This plate cam gives a spectrophotometer an evenly divided dial; 3,000 a year. Seen from above, its 8 mm shaft turns anticlockwise 0.45 degrees per nm, between stops at 346 and 1024 nm. The grating's axis is 98.65 mm away. From there an 88 mm arm reaches back, its 4 mm follower pin sprung against the cam's outer edge with up to 0.9 N. The arm stands 10.5 + A(1020) - A degrees anticlockwise from the line to the camshaft, where sin A = wavelength / 1556 nm. The pin reaches 2.7 mm above the cam's lower face. Three M3 screws on an 8 mm radius, at 60, 180 and 300 degrees from the shaft's flat, clamp it under another plate and a hub. At 550 nm that flat faces 109 degrees anticlockwise from the direction of the grating's axis. The nearest fixed post is 63 mm from the shaft.

The law fixes the edge: the follower's centre lies 62.3 mm from the shaft at 350 nm and 20.1 mm at 1020. I offset that path by the pin's 2 mm radius and draw it as 14 arcs through 29 points. It runs from 335 to 1045 nm, so the pin is still on the track at both stops. The edge is steepest at the 1020 nm end, about 30 degrees, which a sprung pin climbs easily. The largest radius, about 61 mm, clears the post.

One nm moves the pin as little as 0.058 mm. A laser-cut edge is too rough for that, so the blank is cut oversize and the track milled with a finishing pass. The plate is 6061, 4 mm thick, more than the pin's 2.7 mm of contact. A straight edge closes the outline, with its corners rounded to 3.5 mm. The screw holes are 3.4 mm.

CAD program (CadQuery, mm):

```python
"""Grating cam. Cut to the grating's sine law, so that the dial is evenly divided."""

from math import asin, atan2, cos, degrees, dist, radians, sin
import cadquery as cq


def polar(r, angle, about=(0, 0)):
    return about[0] + r * cos(radians(angle)), about[1] + r * sin(radians(angle))


def bearing(a, b):
    return degrees(atan2(b[1] - a[1], b[0] - a[0])) % 360


KNOB = (-124, 118)
BEAM_Y = 103
PATH = 80
FOLD = 24
REACH = 100
GROOVE_NM, LOW_NM, HIGH_NM, SET_NM = 1e6 / 1200, 350, 1020, 550
EXIT_SLIT = (0, BEAM_Y)
FOCUSER = polar(REACH, 180, EXIT_SLIT)
GRATING = polar(PATH, FOLD, FOCUSER)
BORE = 8
HUB_SCREW_R = 8
HUB_SCREW_ANGLES = (60, 180, 300)
DEGREES_PER_NM, END_NM = 0.45, (LOW_NM - 4, HIGH_NM + 4)  # the stops lie just beyond the scale
KNOB_RANGE = [DEGREES_PER_NM * (nm - SET_NM) for nm in END_NM]
FLAT_ANGLE = 180 - sum(KNOB_RANGE) / 2  # of the shaft's flat at SET_NM; midway between the stops it faces -x
CAM_T = 4
PIN_D = 4
ARM_L = 88
ARM_START = 10.5


def grating_tilt(nm):
    """The grating equation, with 90 - 2 FOLD degrees between the two beams."""
    return degrees(asin(nm / (2 * GROOVE_NM * cos(radians(45 - FOLD)))))


def arm_angle(nm):
    return bearing(GRATING, KNOB) + ARM_START + grating_tilt(HIGH_NM) - grating_tilt(nm)


def hub_screws(turn=0):
    return [polar(HUB_SCREW_R, angle + turn) for angle in HUB_SCREW_ANGLES]


def on_cam(point, nm):
    """Where a follower's centre lies on a cam that is turned to this wavelength."""
    return polar(dist(KNOB, point), bearing(KNOB, point) - DEGREES_PER_NM * (nm - SET_NM))


def cam_point(nm):
    before, here, after = (on_cam(polar(ARM_L, arm_angle(n), GRATING), n) for n in (nm - 1, nm, nm + 1))
    return polar(PIN_D / 2, bearing(before, after) - 90, here)


def cam_plate(outline, corners):
    first, last = (cq.selectors.NearestToPointSelector((x, y, CAM_T / 2)) for x, y in corners)
    return (
        outline.extrude(CAM_T)
        .edges(first + last)
        .fillet(3.5)
        .faces(">Z")
        .workplane(origin=(0, 0, 0))
        .hole(BORE)
        .pushPoints(hub_screws(FLAT_ANGLE))
        .hole(2 * 1.7)
    )


points = [cam_point(LOW_NM - 15 + (HIGH_NM - LOW_NM + 40) * i / 28) for i in range(29)]
outline = cq.Workplane("XY").moveTo(*points[0])
for i in range(0, 28, 2):
    outline = outline.threePointArc(points[i + 1], points[i + 2])
outline = outline.close()

result = cam_plate(outline, (points[0], points[-1]))
```
